Eight small wheels carry a beach crawler on the lower runs of its two belts; that makes 96 a year. They turn whenever it drives, up to 0.6 m/s, buried in wet sand and salt water.

Each wheel runs on a fixed axle with a hard, ground 19.9 mm journal. The axle's centre is 35 mm above the belt's inner face. Measured outward from the belt's middle, the axle's shoulder is at 62 mm and a fixed rail begins at 97.5 mm. The belt has guide horns, 16 mm high, whose outer faces are at 61 mm; the wheel should keep them in line. Windows in the belt begin at 98 mm and must not be run over.

Normal load is about 370 N. On a stone, one wheel may take 740 N. Sealing rings of 20 x 26 x 4 mm, with two lips, are in our stores.

Sand kills small bearings, so this wheel is its own bearing: greased acetal on the hard journal, with a double-lip ring at each end to keep grease in and sand out. Acetal doesn't corrode and turns easily from rod.

The tread is 70.6 mm across, 0.3 mm more in radius than the axle's height, so the wheel surely carries the belt. The width of 34.5 mm leaves 0.5 mm to the shoulder and to the rail. The inner face then stands beside the horns and guides them, and the outer one stops 1 mm short of the windows. Both edges have 2 mm chamfers.

The bore is 20.15 mm, with a 26 mm seat 4.2 mm deep at each end. Some 25 mm of plain bore remains, so 740 N gives 740 / (20 x 25) = 1.5 MPa, a low pressure for acetal. The second seat is bored from behind.

The model, in build123d:

```python
"""Road wheel. z runs outward along the axle from the wheel's inner face, which stands 62.5 mm from the belt's middle."""

from functools import cache
from build123d import *

BELT_R = 150
ROW_U = 110
SPACER_W = 115
JOURNAL_D = 20  # nominal; the axle's journal is ground to 19.9, which leaves the bore 0.25 mm of play
RAIL_T = 25
RAIL_U = ROW_U - RAIL_T / 2
IDLER_T = 60
IDLER_U = RAIL_U + RAIL_T - IDLER_T  # the wheel's inner face, from the belt's middle
ROAD_W = RAIL_U - IDLER_U - 0.5
LIP_SEAT = 4.2
WHEEL_SEAL_D = 26


def outline(points, plane=Plane.XY):
    """A sketch through corners (x, y), or (x, y, radius) where they are rounded."""
    flat = [p[:2] for p in points]
    clockwise = sum(a[0] * b[1] - a[1] * b[0] for a, b in zip(flat, flat[1:] + flat[:1])) < 0
    with BuildSketch(plane) as sketch:
        Polygon(*(flat[::-1] if clockwise else flat), align=None)
        for x, y, radius in (p for p in points if len(p) == 3):
            fillet(sketch.vertices().sort_by_distance((x, y, 0))[0], radius)
    return sketch.sketch


def section(*points):
    """The half section of a round piece through (diameter, z)."""
    return outline([(p[0] / 2, *p[1:]) for p in points], Plane.XZ)


def sealed_bore(bore, seat, z0, z1):
    """From z1 down to z0: a plain bearing, packed with marine grease, between the seats of two lip rings."""
    end = [(seat + 0.5, 0), (seat, 0.6), (seat, LIP_SEAT), (bore + 1, LIP_SEAT), (bore, LIP_SEAT + 0.5)]
    return [*((d, z1 - z) for d, z in end), *((d, z0 + z) for d, z in reversed(end))]


@cache
def make_road_wheel():
    d = 2 * (BELT_R - SPACER_W) + 0.6
    with BuildPart() as wheel:
        revolve(section((d - 4, 0), (d, 2), (d, ROAD_W - 2), (d - 4, ROAD_W), *sealed_bore(JOURNAL_D + 0.15, WHEEL_SEAL_D, 0, ROAD_W)), Axis.Z)
    return wheel.part


result = make_road_wheel()
```
